The control gear of a tow tractor is wired on the bench and slid into the vehicle as one unit. This part carries it. Positions count from the centre line and the drive axle's line.

- It lies on a frame plate with a window of 340 × 170 mm, centred on the axle line, which it must close against dirt from below.
- Four M5 threads in the frame: 260 mm to each side, 75 mm ahead and behind.
- Tips of M8 screws may stand up 213 mm to each side, 48 mm ahead and behind.
- DIN rail 80 mm behind and duct 15 mm ahead, both on M4 screws 150 mm to each side.
- Motor controller: 156 × 70 mm pattern, 60 mm right, 93 mm ahead. Regulator: two screws 86 mm apart, 200 mm right, 127 mm ahead. Circuit board: 100 × 70 mm pattern on standoffs, 175 mm left, 93 mm ahead.
- Gas springs pass 275 mm to each side.
- About 3.5 kg of gear; 20 a year.

One flat sheet can carry the gear and close the window. It measures 540 × 260 mm, which leaves 5 mm to the gas springs. It reaches from 115 mm behind the axle to 145 mm ahead, so the regulator's row fits on it.

The load is light. The 3 mm thickness gives an M4 screw four turns of thread, so ten holes are tapped in the sheet and the units need no nuts underneath, where no one could reach them. Four 4.2 mm holes take the pressed standoffs of the circuit board.

Four 6.2 mm holes for the M5 frame screws allow for the welded frame's scatter. Four 12 mm holes clear the M8 tips, so the plate lies flat.

Galvanised sheet is laser-cut, drilled and tapped, and needs no further coat.

The part in build123d (millimetres):

```python
"""Electrical plate. It lies on the frame plate and closes its window.
Origin in the middle of its underside, 15 mm ahead of the axle's line; x runs to the left, y back, z up.
AXLE_Y and the other places along y count from the vehicle's nose, FOOT_HOLES from the axle's line."""

from build123d import *

COVER_HOLE = 6.2  # for M5, with room for the frame's scatter
AXLE_Y = 805
HOUSING_X = 193
FOOT_BOLTS = (20, 90)
FOOT_PITCH = 96
BAY, BAY_T, BAY_Y = (540, 260), 3, 790
BAY_BOLTS = [(x, AXLE_Y + y) for x in (-260, 260) for y in (-75, 75)]
DIN_Y = 885
DIN_PITCH = 300
DUCT_Y = 790
DUCT_PITCH = 300
CONTROLLER_AT = (-60, 712)
CONTROLLER_BOLTS = (156, 70)
SHUNT_AT, SHUNT = (-200, 678), (70, 30, 30)
BOARD_AT = (175, 712)
BOARD_BOLTS = (100, 70)
BOX_EAR = 8
SIDES = (1, -1)  # left, right


def grid(pitch):
    return [(sx * pitch[0] / 2, sy * pitch[1] / 2) for sx in SIDES for sy in SIDES]


def both(x, ys):
    return [(side * x, y) for y in ys for side in SIDES]


FOOT_HOLES = [(side * (HOUSING_X + x), y * FOOT_PITCH / 2) for side in SIDES for x in FOOT_BOLTS for y in SIDES]


def drill(holes):
    for point, d, _ in holes:
        with Locations(point):
            Hole(d / 2)


def offsets(origin, points):
    return [(origin[0] + x, origin[1] + y) for x, y in points]


DIN_BOLTS = both(DIN_PITCH / 2, (0,))
BAY_SCREWS = offsets((0, DIN_Y), DIN_BOLTS) + both(DUCT_PITCH / 2, (DUCT_Y,))
UNIT_SCREWS = offsets(CONTROLLER_AT, grid(CONTROLLER_BOLTS)) + offsets(SHUNT_AT, both(SHUNT[0] / 2 + BOX_EAR, (0,)))
STANDOFFS = offsets(BOARD_AT, grid(BOARD_BOLTS))
BAY_HOLES = [*[((x, y - BAY_Y), 4, "tap") for x, y in BAY_SCREWS + UNIT_SCREWS], *[((x, y - BAY_Y), 4.2, "drill") for x, y in STANDOFFS]]

with BuildPart() as plate:
    with BuildSketch():
        RectangleRounded(*BAY, 5)
        with Locations(*[(x, y - BAY_Y) for x, y in BAY_BOLTS]):
            Circle(COVER_HOLE / 2, mode=Mode.SUBTRACT)
        with Locations(*[(x, AXLE_Y + y - BAY_Y) for x, y in FOOT_HOLES if abs(x) < BAY[0] / 2]):  # room for the tips of the M8 screws
            Circle(12 / 2, mode=Mode.SUBTRACT)
    extrude(amount=BAY_T)
    drill(BAY_HOLES)

result = plate.part
```
